Design a ballast piece of about 30 g that can be taken off the underside of a small underwater robot. The same piece is used in two places, each under a level 20 mm pipe with two M3 threaded inserts 80 mm apart in its underside.

Measured from midway between the inserts, one pipe has a 3 mm flood hole at 0 and the other has them at ±20 mm. These must stay open. The floor is 3.8 mm below the pipe, and the robot is set down on it many times a day. It lives in chlorinated pool water and pupils handle it. With two on each robot, we need 200 a year.

There is only 3.8 mm under the pipe, so the weight has to be a flat bar. Stainless plate 3 mm thick leaves 0.8 mm to the floor and needs no coating, though 304 should be rinsed after use in chlorinated water.

At 94 x 15 mm the bar weighs about 31 g after its holes. The length is the 80 mm between the screws plus 7 mm at each end. The screw holes are countersunk from below to 6.8 mm, so the M3 heads sit just under the surface and don't scrape.

Three 5 mm holes, at the middle and 20 mm either side, cover the flood holes of both places, so one part serves both. They are wider than the 3 mm holes above, which allows for a bar that sits slightly off. The outline and holes are laser-cut, and the corners have a 3 mm radius for the pupils' hands. Laser cutting leaves the edges along both faces sharp and can leave burrs on them, which could cut those hands. So every bar is deburred, holes included, and the outer edges of both faces have a 0.3 mm chamfer.

The model, in FreeCAD:

```python
"""Keel weight."""

import FreeCAD as App
import Part
from FreeCAD import Vector

RAIL_PITCH = 80
END_PITCH = 40
M3_CLEAR = 3.4
M3_COUNTERSINK = 6.8
KEEL_W = 15
KEEL_T = 3
KEEL_CORNER = 3
KEEL_EDGE = 0.3  # broken after laser cutting, for the pupils' hands
KEEL_END = 7
KEEL_DRAIN_D = 5
SHORT_KEEL_L = RAIL_PITCH + 2 * KEEL_END
SHORT_KEEL = (SHORT_KEEL_L, [KEEL_END, SHORT_KEEL_L - KEEL_END], [(SHORT_KEEL_L + k * END_PITCH) / 2 for k in (-1, 0, 1)])


def keel_weight(length, screws, drains):
    """Along x from its first end; z = 0 is the underside."""
    part = Part.makeBox(length, KEEL_W, KEEL_T, Vector(0, -KEEL_W / 2, 0))
    upright = [e for e in part.Edges if abs(e.CenterOfMass.z - KEEL_T / 2) < 0.01]
    part = part.makeFillet(KEEL_CORNER, upright)
    outline = [e for e in part.Edges if abs(e.CenterOfMass.z - KEEL_T / 2) > 0.01]
    part = part.makeChamfer(KEEL_EDGE, outline)
    for x in drains:
        part = part.cut(Part.makeCylinder(KEEL_DRAIN_D / 2, KEEL_T + 2, Vector(x, 0, -1)))
    sink_depth = (M3_COUNTERSINK - M3_CLEAR) / 2  # 90 degree countersink
    for x in screws:
        part = part.cut(Part.makeCylinder(M3_CLEAR / 2, KEEL_T + 2, Vector(x, 0, -1)))
        part = part.cut(Part.makeCone(M3_COUNTERSINK / 2, M3_CLEAR / 2, sink_depth, Vector(x, 0, 0)))
    return part


result = keel_weight(*SHORT_KEEL)
Part.show(result)
```
